We need the vertical hinge pin on which a loaded arm swings 15 degrees each way by hand. It passes through two fixed lugs, each 8 mm thick and reamed to 12.0 mm, with outer faces 354 mm apart. Between them the arm turns on two bronze bushes of 12.0 mm bore and 9 mm length. The centre of the upper bush is 14 mm below the top face; that of the lower one is 12.5 mm above the bottom face.

Each bush pushes sideways with about 5 kN, in opposite directions. The arm's weight goes straight to the lower lug, not into the pin. It must not work its way out, and a fitter should be able to remove it with hand tools. No more than 6 mm may stand out beyond either lug. The tool is washed with water. Quantity is 60 a year.

Bending settles the material. The upper lug and bush push in opposite directions 10 mm apart: 5 kN × 10 mm is 50 N·m, or about 300 MPa on an 11.9 mm pin. That is beyond plain 304's 210 MPa, so the pin is stainless 420, hardened. The hard surface also suits the bronze.

It is cut from bright bar, grooved on the lathe, hardened, then ground to 11.9 mm, which gives 0.1 mm of play in the 12.0 mm lugs. Pressing the bushes into the arm closes their bores by about 0.05 mm, so about 0.05 mm of play is left in them. One diameter for the whole length allows centreless grinding.

The length is 362 mm, so 4 mm stands out at each end. A 10 mm groove there takes a standard 1.2 mm E-clip with 0.6 mm of play to the lug. With no axial load a clip is enough, and it comes off with pliers. The ends have 0.5 mm chamfers to lead the pin through the bushes.

CAD program (FreeCAD, mm):

```python
"""Swing pin."""

import math

import FreeCAD as App
import Part
from FreeCAD import Vector

LEAD = 0.5  # lead-in chamfer
TUBE = 60
SWIVEL_TILT = 45
MOUNT_DROPS = (88, 442)
SWING_PIN_D, SWING_PIN_PLAY, SWING_PIN_OVER = 12, 0.1, 4  # pressing the bushes in takes half of this play
CLIP_GROOVE = 10
CLIP_T = 1.2
CLIP_PLAY = 0.6
DISC_T = 12
DISC_GAP = 8
FLANGE_T = 8
SETTINGS, PITCH, FIRST_SETTING = 9, 30, 150
HOOP_OVER = 10
HOOP_D = 12
HOOP_SLANT = 142
HOOP_LEAN = 26
DISC_BACK = DISC_GAP / 2 + DISC_T
FLANGE_FACE = DISC_BACK + FLANGE_T
LAST_SETTING = FIRST_SETTING + (SETTINGS - 1) * PITCH
SLOPE = math.sin(math.radians(SWIVEL_TILT))
SWIVEL_Z = LAST_SETTING + HOOP_OVER + HOOP_SLANT * math.sin(math.radians(HOOP_LEAN)) + HOOP_D / 2
TOP = SWIVEL_Z + FLANGE_FACE * SLOPE + TUBE / 2
MOUNT_TOP, MOUNT_BOTTOM = (TOP - drop for drop in MOUNT_DROPS)


def outline(corners):
    """A face in the XZ plane through corners (x, z)."""
    points = [Vector(x, 0, z) for x, z in corners]
    return Part.Face(Part.makePolygon(points + points[:1]))


def swing_pin_profile():
    r, groove, half = (SWING_PIN_D - SWING_PIN_PLAY) / 2, CLIP_GROOVE / 2, (MOUNT_TOP - MOUNT_BOTTOM) / 2
    inner, outer, end = half + CLIP_PLAY, half + CLIP_PLAY + CLIP_T + 0.05, half + SWING_PIN_OVER
    top = [(r, inner), (groove, inner), (groove, outer), (r, outer), (r, end - LEAD), (r - LEAD, end), (0, end)]
    return [(x, -z) for x, z in reversed(top)] + top


profile = swing_pin_profile()

piece = outline(profile).revolve(Vector(0, 0, 0), Vector(0, 0, 1), 360)

result = piece
Part.show(result)
```
